- Job: ties the feet of an insect killer's two end frames together, and backs the lower edge of a wire guard when somebody pushes on it.
- Needed: 200,000 a year, two per unit.
- Datum: the axis of the screws that enter its ends; "inward" is toward the high-voltage grid.
- Ends: butt against earthed steel side plates whose faces are 352 mm apart. One 2.9 × 13 tapping screw at each end, about 9.9 mm of it past the plate.
- Guard bar: 2.5 diameter, axis 2 below the datum, inner face 2.8 outward of it.
- Grid, 2,000 V: the nearest wire ends are 12.5 above and 14.8 inward. Keep 14 mm of air to them at rest.
- Load: 20 N inward at mid-length.
- It must be earthed through the side plates. Dry room.

A constant section with a screw in each end is an extrusion: aluminium 6063-T6, sawn to 352 mm. It stays bare, so that its ends make contact with the earthed plates.

The section is 4.7 × 8 mm. Its outer face stands 0.3 mm behind the guard bar, and its height covers that bar fully. The nearest corner is over 15 mm from the grid's wire ends.

The screw port is 2.3 mm across and opens inward through a 1.5 mm slit, so the die needs no closed core. The slit faces away from the guard, which bears on an unbroken face.

At mid-length, 20 N gives 20 × 352/4 = 1,760 N mm. With a section modulus of about 22 mm³ that is 80 MPa, well within the alloy's yield. The bar then bends about 5 mm if it gets no help from the guard, which still leaves about 12 mm of air.

CAD program (CadQuery, mm):

```python
"""Tie bar."""

import cadquery as cq

PILOT = 2.3
PORT_SLIT = 1.5
PLATE_X = 176
TIE = (4.7, 8)
TIE_PORT = 2.5


def tie_bar_section():
    """About its screw port, which opens toward the grid."""
    return (
        cq.Sketch()
        .push([(TIE[0] / 2 - TIE_PORT, 0)])
        .rect(*TIE)
        .reset()
        .vertices()
        .fillet(1.5)
        .reset()
        .circle(PILOT / 2, mode="s")
        .push([(TIE[0] / 2, 0)])
        .rect(TIE[0], PORT_SLIT, mode="s")
        .reset()
    )


result = cq.Workplane("YZ").placeSketch(tie_bar_section()).extrude(PLATE_X, both=True)
```
